This floor closes the underside of a carrier's side beam, at z 1,460, and carries its electrics. Datum: the steering axis, x outward, y rearward.

- Walls to meet: outer x 105; inner x −205 as far as y 958, then x −45; front y −180; rear y 2,515.
- 78 kg battery: M8 at x −163 and 39, y 126 and 918.
- 54 kg battery: M8 from below at x −25 and 71, y 1,195 and 2,075.
- Junction box: M6 from below, same x, y 1,005 and 1,065.
- Controller: M5 at x −171 and −79, y 27 and 89.
- Cover below: M5 at x 82, y 470, 630 and 790.
- Steering pivot, 25 mm, at (45, 90): 20 kN sideways; a second support holds it lower down.
- Passages: a 44 mm grommet at the datum, a cable riser 36 by 76 on the outer wall at y 155, and a slanting 46 mm conduit at (−112, −122).

Mud splashes it from below. We need 60 a year.

One flat plate can close the beam, carry the batteries and steady the steering pivot, so I cut it in a single piece from 5 mm S355 by laser. It is 310 mm wide along the bay and steps in to 150 where the beam narrows.

The pivot sets the hardest local load: 20 kN on 25 × 5 mm is 160 MPa, which S355 bears without a boss. The laser cuts that hole at 22 mm, because a hole cut at the full 25 would leave no metal to bore and ream it in line with its lower support after welding.

M5 threads can be cut straight into 5 mm. M8 can't get enough grip, so the large battery's holes are 10.5 mm, to take the pilots of weld nuts underneath. The other battery and the junction box have threads of their own and need only clearance holes.

The conduit crosses at a slant, so its hole is a slot of 150 by 54. The cable riser becomes a notch that is open to the outer wall, and the cables can lie against it. Its bare cut edges would chafe them, so it gets a rubber edge sleeve for 5 mm plate before they go in. Such a sleeve can't grip the slot's front edge, because a post welded under the floor stands only 6 mm ahead of it. The slot is also 8 mm wider than the conduit, which would let mud in. So 4 mm of soft rubber, wrapped round the conduit, fills that width and keeps it off the edges. Split foam plugs close the slot's ends and the gaps round the riser's cables.

CAD program (build123d, mm):

```python
"""Beam floor, in the brief's x and y; z = 0 is the middle of the plate, 2.5 above its underside at z 1,460."""

import math
from build123d import *

SKIN = 5
CLEAR = {3: 3.4, 4: 4.5, 5: 5.5, 6: 6.6, 8: 9, 10: 11, 12: 13.5, 18: 19}      # ISO 273 clearance holes
WELD_NUT = {8: (14, 6.5, 10.5, 0.9), 12: (19, 10, 14.8, 1.25)}      # DIN 929: flats, height, pilot and its height
OUTER = 110
INNER = -50
BAY = -210
TOP = 1717
UNDER = 1460
CHIN_Z = 1110
PAN_LINE = [(-262, 1248, 45), (-185, CHIN_Z, 45), (251, CHIN_Z, 60), (390, UNDER, 60)]
BROW = (-96, TOP, 70)
LINER_START = 2515
BAY_END = [(958, UNDER), (1046, TOP)]
POD_SCREWS = [(82, y) for y in (470, 630, 790)]
WAY = (86, 155, 36, 76)                  # cable riser on the outer wall: x, y, width, length
IDLER_PIVOT = (45, 90)
PIN = 25
PIN_BLANK = PIN - 3                      # as the laser cuts it; bored and reamed to PIN in line with the lower support after welding
EAR = 22
UNITS = {"Bay battery": (770, 230, 235, 8), "Oil tank": (420, 165, 325, 8), "Power box": (170, 150, 260, 6), "Fuse box": (120, 100, 65, 5),
         "Navigation computer": (140, 110, 70, 6), "Auxiliary inverter": (165, 120, 75, 6), "Converter": (140, 110, 70, 6), "Buffer battery": (165, 120, 140, 6),
         "Pump unit": (500, 116, 160, 8), "Control box": (210, 100, 55, 5), "Socket panel": (140, 100, 60, 5),
         "Charge socket": (110, 120, 85, 5), "Beam node": (70, 90, 45, 5), "Traction inverter": (110, 190, 42, 6), "Radio": (90, 70, 30, 5), "Edge relay": (80, 55, 40, 5)}
SLIM_AT = (23, 1160)
SLIM_SCREWS = [(x, y) for x in (-48, 48) for y in (35, 915)]
BEAM_BOX_Y = 985
BEAM_BOX_SCREWS = [(x, y) for x in (-48, 48) for y in (20, 80)]
GROMMET = 44


def level(a, b, v):
    """The point of the line through a and b at height v."""
    return (a[0] + (b[0] - a[0]) * (v - a[1]) / (b[1] - a[1]), v)


def turns(points, closed):
    """Each corner with the ways into it and out of it, its radius, and the angle by which the line turns left there."""
    spots = [Vector(p[0], p[1]) for p in points]
    for k, p in enumerate(spots):
        into, out = (p - spots[k - 1]).normalized(), (spots[(k + 1) % len(spots)] - p).normalized()
        if not closed and k in (0, len(spots) - 1):
            into = out = out if k == 0 else into
        yield p, into, out, (points[k][2:] or [0])[0], math.atan2(into.cross(out).Z, into.dot(out))


def path(points, closed=False):
    """Lines through the points (u, v) or (u, v, radius), rounded at the corners."""
    ends, edges = [], []
    for p, into, out, radius, angle in turns(points, closed):
        run = radius * math.tan(abs(angle) / 2)
        ends.append((p - into * run, p + out * run))
        if run > 1e-6:
            edges.append(Edge.make_tangent_arc(p - into * run, into, p + out * run))
    for a, b in zip(ends, ends[1:] + ends[:closed]):
        if (b[0] - a[1]).length > 1e-6:
            edges.append(Edge.make_line(a[1], b[0]))
    return Wire(edges)


def outline(points):
    face = Face(path(points, True))
    return face if face.normal_at().Z > 0 else -face


def shifted(points, by, closed=False):
    """The same line, moved to its left."""
    moved = []
    for p, into, out, radius, angle in turns(points, closed):
        way = (into + out) / (1 + into.dot(out))
        moved.append((p.X - way.Y * by, p.Y + way.X * by, max(radius - math.copysign(1, angle) * by, 0) if radius and angle else 0))
    return moved


def holes(d, points):
    with Locations(*points):
        Circle(d / 2, mode=Mode.SUBTRACT)


def opening(u, v, wide, high, radius):
    with Locations((u, v)):
        RectangleRounded(wide, high, radius, mode=Mode.SUBTRACT)


FLOOR_FRONT = level(*shifted([BROW, PAN_LINE[0]], SKIN), UNDER + SKIN)[0] + 0.3
SLIM_HOLES = [(SLIM_AT[0] + x, SLIM_AT[1] + y) for x, y in SLIM_SCREWS]
BEAM_BOX_HOLES = [(SLIM_AT[0] + x, BEAM_BOX_Y + y) for x, y in BEAM_BOX_SCREWS]
BAY_UNITS = {"Bay battery": [Pos(-62, 522, UNDER + SKIN) * Rot(0, 0, 90)], "Beam node": [Pos(-125, 58, UNDER + SKIN)]}
BACKED = {"Bay battery": (WELD_NUT[8][2], 16), "Socket panel": (CLEAR[5], 16)}      # threads behind the plate: its hole, and the screw's length


def feet(name, place=Location()):
    """Where a unit's four screws stand."""
    long, wide, _, _ = UNITS[name]
    return [place * Pos(x * (long + EAR) / 2, y * (wide / 2 - 14)) for x in (-1, 1) for y in (-1, 1)]


def screw_hole(name):
    """Tapped, unless the plate is thinner than the screw."""
    return BACKED[name][0] if name in BACKED else UNITS[name][3]


def holes_for(units):
    for name, places in units.items():
        holes(screw_hole(name), [(f.position.X, f.position.Y) for place in places for f in feet(name, place)])


with BuildPart() as part:
    with BuildSketch():
        add(outline([(OUTER - SKIN, FLOOR_FRONT), (OUTER - SKIN, LINER_START), (INNER + SKIN, LINER_START), (INNER + SKIN, BAY_END[0][0]), (BAY + SKIN, BAY_END[0][0]), (BAY + SKIN, FLOOR_FRONT)]))
        holes(GROMMET, [(0, 0)])
        holes(PIN_BLANK, [IDLER_PIVOT])
        opening(WAY[0] + 10, WAY[1], WAY[2] + 20, WAY[3], 8)      # gets a rubber edge sleeve
        opening(-112, -122, 150, 54, 26)      # the conduit of 46 is wrapped in 4 mm of rubber here
        holes_for(BAY_UNITS)
        holes(CLEAR[8], SLIM_HOLES)
        holes(CLEAR[6], BEAM_BOX_HOLES)
        holes(5, POD_SCREWS)
    extrude(amount=SKIN / 2, both=True)

result = part.part
```
